- Inside a gas holder, this part takes hydrogen from a line near the tank's floor up through the water, into the space under a floating bell, and back again.
- Datum: the tank's floor and axis.
- Place: upright, on an axis 1,350 from the tank's.
- Gas line: Ø114.3, level, 130 above the floor. It comes in from outside along a radius and ends 1,435 from the tank's axis.
- Water: up to 2,970 deep; none may enter the line.
- Bell: its skirt's inside has a radius of 1,549. At its lowest, the flat roof's underside is 3,502 above the floor.
- Flow: up to 485 Nm³/h, at 0.03 bar.
- Number: 20 a year, at low cost.

The top has to stay above the water and below the sunken bell, so it belongs between 2,970 and 3,502. I put it at 3,380. That leaves 122 under the roof and 410 above the water.

The tube is Ø220 × 5. A tube of the line's own size could not take the line through its side; this one accepts it in a round hole of 114.5, and the line's end lies 20 inside the wall. The wider bore also slows 485 Nm³/h to 0.135 / 0.0346 = 4 m/s. Outside, 89 remain to the bell's skirt.

Mild steel S235 is cheap, and the water squeezes the tube with less than 1 MPa. It is sawn square from stock, given its one hole, and painted. The floor closes its foot, where a weld all round keeps the water out.

The model, in build123d:

```python
"""Holder riser. It stands on the floor and ends above the water.

The origin lies on the floor, on the riser's own axis, 1350 from the tank's; +x points away from the tank's axis, toward the gas line.
"""

from math import cos, radians, sin
from build123d import *

Z = Vector(0, 0, 1)
WELD_GAP = 0.2  # a hole is so much wider than the pipe that is welded into it
DN100 = (114.3, 6, 180)
HOLDER_BASE = 660
HOLDER_FLOOR_T = 10
COURSE_H = 1640
HOLDER_Z0 = HOLDER_BASE + HOLDER_FLOOR_T
RIM_Z = HOLDER_Z0 + 2 * COURSE_H
HOLDER_INLET_Z = 800
RISER_D = 220
RISER_TOP = RIM_Z + 100
ON_BASE = (Align.CENTER, Align.CENTER, Align.MIN)


def at(origin, z=Z, x=None):
    """The place of a piece whose own z and x axes point along z and x."""
    return Plane(origin=origin, x_dir=x, z_dir=z).location


def polar(radius, angle, z=0):
    return Vector(radius * cos(radians(angle)), radius * sin(radians(angle)), z)


def boss(start, way, length, d, mode=Mode.ADD):
    with Locations(at(start, way)):
        Cylinder(d / 2, length, align=ON_BASE, mode=mode)


def bore(start, way, length, d):
    boss(start, way, length, d, Mode.SUBTRACT)


d = RISER_D
wall = 5
length = RISER_TOP - HOLDER_Z0
ports = [(0, HOLDER_INLET_Z - HOLDER_Z0, DN100[0])]

with BuildPart() as part:
    Cylinder(d / 2, length, align=ON_BASE)
    bore((0, 0, 0), Z, length, d - 2 * wall)
    for angle, z, size in ports:
        bore((0, 0, z), polar(1, angle), d, size + WELD_GAP)

result = part.part
```
